When a compressor unloads, this piston must push its intake disc shut. Air under it does the work; a spring brings it back. 200 a year.

All heights are from the cylinder lid's inner face, with the piston down.

- Cylinder: aluminium, 40 bore, ceiling at 42. A 10 mm guide hole goes on through the ceiling to 50.
- Control air enters at the side through a 6 mm hole, centred at 3.5.
- Return spring: 24 outside, 1.6 wire, 23 long as fitted, under the ceiling.
- The disc has a blind 10 mm hole in its stem, which slides on the piston's rod. Its bottom is at 117 with the disc shut. Suction must be able to pull the disc down 12 mm, until it rests on the rod; the same 12 mm of piston stroke shuts it.

Control air is usually 2.4 bar but can start at 17.6, with near vacuum above the piston. Oily air, 85 °C, a stroke every few minutes.

The rod's tip has to stand at 117 - 12 = 105 mm, so disc and piston each get their 12 mm. Everything else is stacked below it on one axis, which suits a lathe. Rod and head are turned in one chucking from C360 brass, which cuts easily and slides well in an aluminium cylinder.

- A 14 mm foot, 7 mm high, rests on the lid and keeps the head above the air hole, which ends at 6.5.
- The head is 39.92 mm across and 12 mm thick, with a groove for a 2.5 mm O-ring squeezed by a fifth.
- Its top at 19 mm seats the spring, round a 16 mm collar.
- The collar ends at 29 mm. After the full stroke it is still 1 mm short of the ceiling, so the disc always closes first.

The worst push is 1.86 MPa x 1,257 mm² = 2.3 kN. On the 9.92 mm rod that is 30 MPa, which brass carries easily.

The part in build123d (millimetres):

```python
"""Intake piston. To unload, air from the separator lifts it, and its rod shuts the disc. It outweighs full suction (390 N) from 2.4 bar on;
under that the disc lets just enough air by to keep this pressure, which circulates the oil.
The lid's inner face is at z = 25 here, so each z is 25 more than the height above the lid."""

from collections import namedtuple
from itertools import pairwise
from build123d import *

SLIDE_GAP = 0.08
GROOVE_W = 1.4
Ring = namedtuple("Ring", "bore cord")
Bearing = namedtuple("Bearing", "bore outside width")
INTAKE_SEAT_Z = 150
INTAKE_CYLINDER = (15, 67, 75)
INTAKE_BORE = 40
INTAKE_ROD = 10
INTAKE_PISTON_Z = (32, 44)
INTAKE_PISTON_RING = Ring(36, 2.5)
INTAKE_LID = Bearing(45, 54, 12)
LID_WASHER = Bearing(45, 52, 2)
DISC_STEM = (16, 48)
DISC_GUIDE_L = 40
DISC_TRAVEL, PISTON_OVERTRAVEL = 12, 1
Z = Vector(0, 0, 1)
HOME = Location()


def spot(place, x=0, y=0, z=0):
    return (place * Pos(x, y, z)).position


def way(place, local=Z):
    return spot(place, *local) - place.position


LID_Z = INTAKE_CYLINDER[0] - LID_WASHER.width
CUT = Mode.SUBTRACT


def turned(points, place=HOME, mode=Mode.ADD):
    """A profile of (radius, z), revolved about the z of the place. A third size rounds that corner."""
    with BuildSketch(Plane(place * Rot(90, 0, 0))) as profile:
        Polygon(*(p[:2] for p in points), align=None)
        for r, z, corner in (p for p in points if len(p) > 2):
            fillet(profile.vertices().sort_by_distance((r, z))[0], corner)
    revolve(profile.sketch, Axis(place.position, way(place)), mode=mode)


def ring(outside, inside, start, end, place=HOME, mode=Mode.ADD):
    turned([(inside / 2, start), (outside / 2, start), (outside / 2, end), (inside / 2, end)], place, mode)


def stepped(start, steps, place=HOME, lead=1):
    """A shaft of (diameter, end) steps, chamfered at both ends."""
    ends = [start, *(z for _, z in steps)]
    line = [(d / 2, z) for (d, _), span in zip(steps, pairwise(ends)) for z in span]
    (r0, z0), (r1, z1) = line[0], line[-1]
    turned([(0, z0), (r0 - lead, z0), (r0, z0 + lead), *line[1:-1], (r1, z1 - lead), (r1 - lead, z1), (0, z1)], place)


def groove_span(seal, z):
    return z - GROOVE_W * seal.cord / 2, z + GROOVE_W * seal.cord / 2


def piston_groove(seal, z):
    ring(seal.bore + 4 * seal.cord, seal.bore, *groove_span(seal, z), mode=CUT)


low, high = INTAKE_PISTON_Z
collar, tip = INTAKE_CYLINDER[1] - DISC_TRAVEL - PISTON_OVERTRAVEL, INTAKE_SEAT_Z - DISC_STEM[1] + DISC_GUIDE_L - DISC_TRAVEL
with BuildPart() as part:
    stepped(LID_Z + INTAKE_LID.width, [(14, low), (INTAKE_BORE - SLIDE_GAP, high), (16, collar), (INTAKE_ROD - SLIDE_GAP, tip)], lead=0.5)
    piston_groove(INTAKE_PISTON_RING, (low + high) / 2)

result = part.part
```
